This piece holds the drive of one 152 mm ball under a mobile robot. All sizes run from the ball's centre. It is bolted down by four M8 screws on a circle of 186 mm, at 45 degrees to the drive axis, on spacers whose tops lie 24 mm up. Two upright plates, facing each other 74 mm apart along the drive axis, screw to it: each by M5 screws 67.5 mm either side, 77 and 108 mm up, and by 4 mm dowels 92.5 up. Between the plates two roller frames turn about axes parallel to the drive axis, 95.7 mm up and 31 either side, and sweep a radius of 28.7. They must reach the ball. Four guide forks hang underneath, each on two M5 screws 92 mm out and 9 either side of the centre lines. Up to 980 N passes from bolts to plates. Some dust gets in. Build 300 a year.

Nearly everything here is round about one vertical axis, so I turn it from 6061 bar and then mill the top. A spherical socket of radius 80 leaves 4 mm round the ball. Its mouth is 153 mm wide and lies 24 mm above the ball's centre, where the ball is only 144 mm across, so the ball enters freely from below. Above the flange the wall is still 12 mm thick. The flange, 202 mm across and 11 thick, takes the M8 bolts and the forks' screws.

A channel 122 mm wide, with its floor 66 mm above the ball's centre, clears the turning frames by about 1 mm. The ball shows 10 mm through a 90 mm opening in that floor, where the rollers meet it. What the cutter leaves on each side is a horn 74 mm long, and its end faces carry the plates. Threads and reamed dowel holes go straight into these faces, so the plates need no brackets.

The model, in FreeCAD:

```python
"""Ball housing. z = 0 is the floor under the ball, 76 mm below the ball's centre; x runs along the drive axis."""

import math
import FreeCAD as App
import Part
from FreeCAD import Vector

BALL_R = 76
FLANGE_Z, FLANGE_T, FLANGE_R, HOUSING_R, HOUSING_TOP = 100, 11, 101, 84, 192
SOCKET_R, THROAT_R, CHANNEL_Z, CHANNEL_W, HORN_L = 80, 45, 142, 122, 74
HOUSING_BOLT_R = 93
PLATE_SCREW_Y, PLATE_SCREW_Z, PLATE_DOWEL_Z, PLATE_DOWEL = 67.5, (153, 184), 168.5, (4, 16)
FORK_SCREW = (92, 9)
PITCH = {3: 0.5, 4: 0.7, 5: 0.8, 6: 1, 8: 1.25}
CLEAR = {3: 3.4, 4: 4.5, 5: 5.5, 6: 6.6, 8: 9}
LEAD_IN = 0.5
SIDES = (-1, 1)
X = Vector(1, 0, 0)
Z = Vector(0, 0, 1)


def polar(r, degrees):
    return r * math.cos(math.radians(degrees)), r * math.sin(math.radians(degrees))


def square(r):
    """Four places on a circle, on its diagonals."""
    return [polar(r, 45 + 90 * k) for k in range(4)]


def plain(at, d, depth, along=-Z):
    """A drilled through hole."""
    return dict(at=Vector(at), along=Vector(along), d=d, depth=depth, through=True)


def reamed(at, d, depth, along=-Z, through=True, lead=False):
    return dict(plain(at, d, depth, along), through=through, lead=lead)


def tapped(at, d, depth, along=-Z, through=True, pitch=None):
    """A thread of that depth; a blind one is drilled three pitches deeper."""
    return dict(plain(at, d, depth, along), pitch=pitch or PITCH[d], through=through)


def grip_of(pin):
    """The reamed hole that grips an m6 dowel."""
    return round(0.997 * pin, 2)


def drill(shape, holes):
    for h in holes:
        at, along, r = h["at"], h["along"], h["d"] / 2
        start = at - along
        shape = shape.cut(Part.makeCylinder(r, h["depth"] + 1 + h["through"], start, along))
        if h.get("lead"):
            shape = shape.cut(Part.makeCone(r + LEAD_IN, r, LEAD_IN, at, along))
        if "pitch" in h and not h["through"]:
            shape = shape.cut(Part.makeCylinder(r - h["pitch"] / 2, h["depth"] + 1 + 3 * h["pitch"], start, along))
    return shape


def block(x, y, z):
    """A box between pairs of coordinates."""
    return Part.makeBox(abs(x[1] - x[0]), abs(y[1] - y[0]), abs(z[1] - z[0]), Vector(min(x), min(y), min(z)))


def turned(profile):
    """The (radius, z) profile revolved about z."""
    points = [Vector(r, 0, z) for r, z in profile + profile[:1]]
    return Part.Face(Part.makePolygon(points)).revolve(Vector(0, 0, 0), Z, 360)


HOUSING_OUTSIDE = [(HOUSING_R - 1, HOUSING_TOP), (HOUSING_R, HOUSING_TOP - 1), (HOUSING_R, FLANGE_Z + FLANGE_T), (FLANGE_R, FLANGE_Z + FLANGE_T), (FLANGE_R, FLANGE_Z + 1), (FLANGE_R - 1, FLANGE_Z)]
FORK_SCREWS = [(FORK_SCREW[0], k * FORK_SCREW[1]) for k in SIDES]
FORKS = [App.Rotation(Z, 90 * k) for k in range(4)]
HOUSING_FLANGE_HOLES = [plain((*p, FLANGE_Z + FLANGE_T), CLEAR[8], FLANGE_T) for p in square(HOUSING_BOLT_R)] + [plain(fork.multVec(Vector(*p, FLANGE_Z + FLANGE_T)), CLEAR[5], FLANGE_T) for fork in FORKS for p in FORK_SCREWS]
PLATE_SCREWS = [(k * PLATE_SCREW_Y, z) for k in SIDES for z in PLATE_SCREW_Z]
PLATE_DOWELS = [(k * PLATE_SCREW_Y, PLATE_DOWEL_Z) for k in SIDES]
HOUSING_HORN_HOLES = [tapped((k * HORN_L / 2, *p), 5, 11, X * -k, through=False) for k in SIDES for p in PLATE_SCREWS] + [reamed((k * HORN_L / 2, *p), grip_of(PLATE_DOWEL[0]), 9, X * -k, through=False, lead=True) for k in SIDES for p in PLATE_DOWELS]

housing = turned(HOUSING_OUTSIDE + [(0, FLANGE_Z), (0, HOUSING_TOP)])
housing = housing.cut(Part.makeSphere(SOCKET_R, Vector(0, 0, BALL_R)))
housing = housing.cut(Part.makeCylinder(THROAT_R, HOUSING_TOP + 1 - BALL_R, Vector(0, 0, BALL_R)))
housing = housing.cut(block((-FLANGE_R, FLANGE_R), (-CHANNEL_W / 2, CHANNEL_W / 2), (CHANNEL_Z, HOUSING_TOP)))
for k in SIDES:
    housing = housing.cut(block((k * HORN_L / 2, k * FLANGE_R), (-FLANGE_R, FLANGE_R), (CHANNEL_Z, HOUSING_TOP)))
housing = drill(housing.removeSplitter(), HOUSING_FLANGE_HOLES + HOUSING_HORN_HOLES)

result = housing
Part.show(result)
```
